- In a hollow robot joint, gear grease must not creep along the centre tube to the encoder and circuit board. This part carries a small seal on the motor shaft's nose.
- Datum: the front face of the gear's wave generator, on the shaft's axis.
- The nose is 15.01 mm across with a flat on one side, 6.9 mm from the axis, and ends 3 mm out.
- A circlip on it is 21.5 mm across and ends 1.1 mm out.
- The seal is 10 × 14 × 3 mm. Its lip runs on a 10 mm tube that passes through the shaft.
- Screw heads begin 11 mm out; the space is 33 mm across.
- The shaft turns at up to 3,000 rpm.
- The part must come off for service. Sixty a year.

The seal has to run true to the tube at 3,000 rpm, so its seat and the bore on the nose must share one axis. Turning both in one set-up gives that; 6061 keeps the spinning mass small.

The cup is 25 mm across and 6.5 mm high, well short of the screw heads. From the gear's side it has three steps:

- 22 mm wide and 1.3 mm deep, to clear the circlip;
- 15.06 mm for the nose, with 0.05 mm for a low-strength retaining compound, which still lets the cup be drawn off;
- 14 mm for the seal, 3 mm long.

The nose ends 0.5 mm before the seal's seat, so the cup rests on the gear's face and not on the shaft's end.

Over the flat the gap is 15.06 / 2 − 6.9 = 0.63 mm, too wide for the retaining compound to set in, and grease could pass there into the shaft's bore. The flat is therefore filled with oil-resistant silicone sealant as the cup goes on, and left to cure before the joint runs; it tears when the cup is drawn off.

The model, in CadQuery:

```python
"""Seal cup. Covers the rotor shaft's nose and holds the seal on the centre tube, so that the gear's grease stays off encoder and board."""

import cadquery as cq

CIRCLIP_T = 1
BOND = 0.05  # room for retaining compound
ROTOR_JOURNAL = 15.01
TUBE_D = 10
TUBE_SEAL, SEAL_CUP = (TUBE_D, 14, 3), (25, 22, 6.5)  # between rotor and centre tube; its cup: outside, room for the circlip, height

(d, room, h), nose, seat, over = SEAL_CUP, ROTOR_JOURNAL + BOND, TUBE_SEAL[1], CIRCLIP_T + 0.3
cup = (
    cq.Workplane("XY")
    .circle(d / 2)
    .extrude(h)
    .faces(">Z")
    .chamfer(1)
    .faces(">Z")
    .workplane()
    .hole(seat)
    .faces(">Z")
    .edges(cq.selectors.RadiusNthSelector(0))
    .chamfer(0.3)
    .faces("<Z")
    .workplane()
    .hole(nose, h - TUBE_SEAL[2])
    .faces("<Z")
    .workplane()
    .hole(room, over)
)

result = cup
```
